- A cross-piece at the front of a drone's battery tray that carries the hinges of the cage door.
- Datum: top of the lower plate, on the machine's centre line.
- The tray's underside is 14 mm above the lower plate, and this part keeps the two apart. Both have M3 clearance holes 60 mm either side of centre, 5 mm behind the tray's front edge.
- Two butt hinges lie flat against its front, which must be flush with the tray's edge. Their four M3 screws sit 83 and 101 mm either side of centre, 7.5 mm up. A leaf is 2 mm thick.
- The door weighs about a quarter of a kilo and is opened and shut by hand.
- Outdoors and hosed down.
- 60 a year.

The gap gives the height and the hinges give the front face, so a plain flat bar is enough: 10 x 14 mm 6061, sawn to 240 mm. No face needs milling if the bar is bought to size. The holes are drilled in a jig and the bar is anodised.

Two 3.4 mm holes run upright, 60 mm either side of centre. Long M3 screws pass through lower plate, bar and tray and clamp all three, so the bar is spacer and stiffener at once.

The hinge threads go straight into the front. At 10 mm deep the bar gives an M3 x 8 screw its full 6 mm of grip behind the 2 mm leaf, and the threads run right through, so water can't stand in them.

The outermost hinge screws are 101 mm from centre, which leaves 19 mm of bar beyond them.

The part in CadQuery (millimetres):

```python
"""Sill."""

import cadquery as cq

CLEAR = {3: 3.4, 4: 4.5, 5: 5.5, 6: 6.6}
TRAY_Z = 579
TRAY_T = 3
TRAY_GAP = 14
GUARD_Z = TRAY_Z - TRAY_T - TRAY_GAP
CAGE_W = 240
HINGE_Y = 92
HINGE_SCREWS = (9, 10)
SILL_T = 10
SILL_SCREW_Y = 60


def both(half):
    return -half, half


PIN_Z = TRAY_Z + 0.5
HINGE_HOLES = [y + d for y in both(HINGE_Y) for d in both(HINGE_SCREWS[0])]

sill = (
    cq.Workplane("XY")
    .box(SILL_T, CAGE_W, TRAY_GAP, centered=(True, True, False))
    .faces(">Z")
    .workplane(origin=(0, 0, 0))
    .pushPoints([(0, y) for y in both(SILL_SCREW_Y)])
    .hole(CLEAR[3])
    .faces(">X")
    .workplane(origin=(0, 0, 0))
    .pushPoints([(y, PIN_Z - HINGE_SCREWS[1] - GUARD_Z) for y in HINGE_HOLES])
    .hole(3)
)

result = sill
```
